- Axle of an ankle hinge on a wearable leg frame, fixed in the foot plate.
- Datum: the plate's inner face; z outward.
- Plate: 4 mm aluminium with a 10 mm reamed hole.
- Outside it follow a 1.5 mm spacer and a 608 bearing (8 × 22 × 7). An M5 button screw from outside must clamp spacer and inner ring to the plate.
- In every second hinge a 6 × 2.5 mm magnet sits on the axis at the inner end, for an angle sensor. The sensor's cover straddles this end with a 14.6 mm wide slot and needs 0.3 mm play each side.
- Free room inward of the plate: 3 mm.
- Load: 1.4 kN across the bearing's middle, z = 9, in a stumble.
- Sweat and light rain.
- 240 a year.

A stumble bends the pin over the 5.2 mm from the end of its plate seat to the bearing's middle: 7.3 N m on an 8 mm journal with a 5 mm bore, about 171 MPa. Stainless 303 takes that, resists sweat and turns well from bar. Both seats are cut in one chucking, so they run true.

The plate seat is 10.04 mm, a 0.04 mm press, and a 14 mm head stops it on the inside. That diameter also gives the sensor cover its 0.3 mm play.

Lengths make the clamping certain. The seat is 3.8 mm in a 4 mm plate, and the journal ends at 12.3 mm where the stack ends at 12.5. The screw therefore pulls on ring and spacer, never on the pin's end. The journal is 0.01 mm under the bearing's bore.

The head is 2 mm thick, and a 6.1 mm pocket 2.5 mm deep sinks the magnet flush.

The model, in CadQuery:

```python
"""Pivot pin. Pressed into the side plate from inside; the right one of each leg carries the angle magnet in its head."""

import cadquery as cq

LEAD_IN = 0.3
SLIP, NIP = 0.01, 0.2  # a journal is so much under its bearing's bore, and so much shorter, so that the screw clamps the inner ring
PLATE_T = 4
PIVOT_BEARING = (8, 22, 7)  # 608
PIVOT_SEAT, PIVOT_PRESS, PIVOT_HEAD, PIVOT_HEAD_T = 10, 0.04, 14, 2
SPACER = (8.1, 12.4, 1.5)  # the pivot screw clamps inner ring, spacer and side plate together
MAGNET = (6, 2.5)  # diametric
PIVOT_SHOULDER = PLATE_T - NIP
PIVOT_END, PIVOT_JOURNAL, MAGNET_SEAT = PIVOT_SHOULDER + SPACER[2] + PIVOT_BEARING[2], PIVOT_BEARING[0] - SLIP, MAGNET[0] + 0.1

pin = (
    cq.Workplane("XY", origin=(0, 0, -PIVOT_HEAD_T))
    .circle(PIVOT_HEAD / 2)
    .extrude(PIVOT_HEAD_T)
    .faces("<Z")
    .edges()
    .chamfer(LEAD_IN)
    .faces(">Z")
    .workplane()
    .circle((PIVOT_SEAT + PIVOT_PRESS) / 2)
    .extrude(PIVOT_SHOULDER)
    .faces(">Z")
    .edges()
    .chamfer(LEAD_IN)
    .faces(">Z")
    .workplane()
    .circle(PIVOT_JOURNAL / 2)
    .extrude(PIVOT_END - PIVOT_SHOULDER)
    .faces(">Z")
    .edges()
    .chamfer(LEAD_IN)
    .faces(">Z")
    .workplane()
    .hole(5)  # M5
    .faces("<Z")
    .workplane()
    .hole(MAGNET_SEAT, MAGNET[1])
)

result = pin
```
